- Gives a drone's spray tank a threaded outlet in its floor. Datum: the floor's underside; depths are measured downward.
- Tank: polyethylene floor, 3 mm thick, with a 32 mm hole. The joint must never leak and needs no dismantling.
- A removable cap screws on from below: internal thread 38 x 2 mm, its rim up to depth 3.
- A strainer, 26 mm across, stands up through the outlet. Its flat seal, 30 to 38 mm in diameter, is pressed against this part's lower end at depth 16.
- Loads: hand tightening and the weight of some 0.4 m of liquid.
- Pesticides and cleaning agents; 200 a year.

Few adhesives hold on polyethylene, but it welds well to itself. So the ring is HDPE like the tank, and it is spun against the floor until the faces melt together. That wants a round part: a 46 mm flange, 2 mm thick, under the floor, and a 32 mm spigot that fills the hole and ends flush inside.

Below the flange the 38 x 2 thread runs from depth 5 to 16. A 35 mm relief above it gives the threading tool a run-out. The flange ends at depth 2, so the cap's rim stays 1 mm clear and the cap tightens on the seal alone.

The bore is 27 mm, 0.5 mm clear of the strainer all round, and leaves 4 mm of wall at the relief. The plain lower end is the sealing face.

At 200 a year a mould isn't worth its price, so the ring is turned from bar.

The part in build123d (millimetres):

```python
"""Outlet ring. z points up; the floor's underside, the datum for depths, lies at z = 124."""

from build123d import *

TANK_WALL = 3
TANK_BOTTOM = 124
OUTLET_D = 38
OUTLET_END = 108
OUTLET_HOLE = 32
OUTLET_BORE, OUTLET_FLANGE, OUTLET_NECK = 27, 46, (OUTLET_D - 3, TANK_BOTTOM - 5, TANK_BOTTOM - 2)
OUTLET_RING = [(OUTLET_BORE / 2, OUTLET_END), (OUTLET_D / 2, OUTLET_END, 1.2), (OUTLET_D / 2, OUTLET_NECK[1]), (OUTLET_NECK[0] / 2, OUTLET_NECK[1]), (OUTLET_NECK[0] / 2, OUTLET_NECK[2]),
               (OUTLET_FLANGE / 2, OUTLET_NECK[2]), (OUTLET_FLANGE / 2, TANK_BOTTOM), (OUTLET_HOLE / 2, TANK_BOTTOM), (OUTLET_HOLE / 2, TANK_BOTTOM + TANK_WALL, 0.5), (OUTLET_BORE / 2, TANK_BOTTOM + TANK_WALL)]


def corners(outline):
    """A turned outline with its chamfers drawn out."""
    points = []
    for before, p, after in zip(outline[-1:] + outline, outline, outline[1:] + outline[:1]):
        here = Vector(p[:2])
        points += [tuple(here + (Vector(q[:2]) - here).normalized() * p[2])[:2] for q in (before, after)] if len(p) > 2 else [p]
    return points


def half_section(outline, along_x=False):
    with BuildSketch(Plane.XY if along_x else Plane.XZ) as sketch:
        Polygon(*[p[::-1] if along_x else p for p in corners(outline)], align=None)
    return sketch.sketch


outline = OUTLET_RING

with BuildPart() as part:
    revolve(half_section(outline), Axis.Z)

result = part.part
```
